Design the wheel that turns a rotary table 4 degrees for each turn of a single-start worm. Heights are from the worm's axis, positive toward the table.

- Worm: hardened steel, right-handed, 12 mm pitch diameter, 13.6 mm outside, module 0.8, 20 degree pressure angle, axis 42 mm from the wheel's axis.
- Spindle flange: 48.01 mm diameter, from 20 to 28 mm, which the wheel must run true to.
- Table: seat at 28 mm in a 67 mm recess that begins at 24 mm. It has six M4 threads, 10.5 mm deep, on a 57 mm circle, and a 4 mm pin hole on the same circle, midway between two threads.
- Room: a cavity 95 mm across, with its floor at −10 mm, screw heads included. A fixed boss, 44 mm across, stands in its middle up to 18 mm.
- Torque 30 N m, oiled teeth, slow hand drive.
- Backlash about 0.08 mm.
- 1,500 wheels a year.

Four degrees a turn from a single-start worm means 90 teeth, so the pitch diameter is 72 mm. At 30 N m the teeth carry 30 / 0.036 = 833 N. A plain spur rim would touch the worm at points, so the 8 mm wide rim is throated to 5.2 mm radius round the worm and bears along lines.

I choose ductile iron GJS-600, which runs well against a hard worm. Continuous-cast hollow bar suits the shape and wastes little. The wheel is turned, its bore ground to 48 mm, 0.01 tight on the flange, and the teeth are cut true to that bore. Milling throated teeth on five axes is slow; a worm hob fed radially would be quicker.

A 66 mm hub reaches up to the table's seat at 28 mm, and its bore clears the boss by 2 mm all round. Six 4.5 mm holes run right through for M4 x 40 screws, which enter the table by 8 mm. Their heads end at −8 mm, 2 off the floor. A 4 mm pin hole, 10 deep, fixes the angle.

The model, in CadQuery:

```python
"""Worm wheel. Throated, so that it bears on the worm along lines.

Z runs from the toothed end toward the table; the worm's axis is at Z = 4.
"""

from math import asin, atan2, cos, degrees, hypot, pi, radians, sin, sqrt, tan
import cadquery as cq

DEPTH = 54
TEETH, MODULE, PRESSURE, BACKLASH, WORM_PD = 90, 0.8, 20, 0.08, 12
WHEEL_PD, LEAD = TEETH * MODULE, pi * MODULE  # a lead angle of 3.8 degrees, which locks itself
CENTRES = (WHEEL_PD + WORM_PD) / 2
SLEEVE_Z = 27
THROW = 3
WORM_Z = SLEEVE_Z + THROW  # the worm's axis; this and DEPTH are heights above the rotary table's base
SLOTS = 3
SLOT_START = 270
RECESS_DEPTH = 4
WHEEL_W, WHEEL_HUB_D, WHEEL_OD, THROAT_R = 8, 66, WHEEL_PD + 3.5 * MODULE, WORM_PD / 2 - MODULE
WHEEL_Z = WORM_Z - WHEEL_W / 2
WHEEL_L = DEPTH + RECESS_DEPTH - WHEEL_Z
WHEEL_SCREWS = 6
WHEEL_PCD = 57
WHEEL_HOLE = 4.5
WHEEL_PIN_HOLE = 10
REGISTER_D = 48
PIN_D = 4


def polar(r, angle):
    return r * cos(radians(angle)), r * sin(radians(angle))


WHEEL_BOLTS = [polar(WHEEL_PCD / 2, k * 360 / WHEEL_SCREWS) for k in range(WHEEL_SCREWS)]
WHEEL_PIN = polar(WHEEL_PCD / 2, SLOT_START - 180 / SLOTS)


def turned(outline):
    """A body of revolution about Z, from its half section as (diameter, z)."""
    return cq.Workplane("XZ").polyline([(d / 2, z) for d, z in outline]).close().revolve(360, (0, 0, 0), (0, 1, 0))


def gap_flank(z, side):
    """Three points on the flank that the worm's thread sweeps in the wheel, z off the middle plane: from the root to beyond the tip."""
    slope, root, tip = tan(radians(PRESSURE)), sqrt((WORM_PD / 2 + 1.35 * MODULE) ** 2 - z * z), CENTRES - WHEEL_OD / 2 - 0.1
    for u in (root, (root + tip) / 2, tip):  # from the worm's axis toward the wheel's
        r = hypot(u, z)
        along = MODULE / 2 * asin(z / r) + side * (LEAD / 4 + BACKLASH / 2 + (WORM_PD / 2 - r) * slope)
        touch = (u - WORM_PD / 2) / (MODULE / 2 * z / r ** 2 + side * slope * u / r)  # where its normal passes through the pitch point
        yield cq.Vector(*polar(hypot(touch, CENTRES - u), degrees(atan2(touch, CENTRES - u) + 2 * (along - touch) / WHEEL_PD)), z + WHEEL_W / 2)


def gap_section(z):
    """The outline of a tooth gap, z off the middle plane."""
    a, b = [list(gap_flank(z, side)) for side in (-1, 1)]
    return cq.Wire.assembleEdges([
        cq.Edge.makeThreePointArc(*a),
        cq.Edge.makeLine(a[2], b[2]),
        cq.Edge.makeThreePointArc(*b[::-1]),
        cq.Edge.makeLine(b[0], a[0]),
    ])


gap = cq.Solid.makeLoft([gap_section(k * (WHEEL_W + 1) / 6) for k in range(-3, 4)])
gaps = cq.Workplane("XY").polarArray(0, 180 / TEETH, 360, TEETH).eachpoint(lambda loc: gap.moved(loc))
throat = cq.Workplane(obj=cq.Solid.makeTorus(CENTRES, THROAT_R, cq.Vector(0, 0, WHEEL_W / 2), cq.Vector(0, 0, 1)))

wheel = (
    turned([(REGISTER_D, 0), (WHEEL_OD, 0), (WHEEL_OD, WHEEL_W), (WHEEL_HUB_D, WHEEL_W), (WHEEL_HUB_D, WHEEL_L - 0.5), (WHEEL_HUB_D - 1, WHEEL_L), (REGISTER_D + 1, WHEEL_L), (REGISTER_D, WHEEL_L - 0.5)])
    .cut(throat)
    .copyWorkplane(cq.Workplane("XY", origin=(0, 0, WHEEL_L)))
    .pushPoints(WHEEL_BOLTS)
    .hole(WHEEL_HOLE)
    .pushPoints([WHEEL_PIN])
    .hole(PIN_D, WHEEL_PIN_HOLE)
    .cut(gaps)
)

result = wheel
```
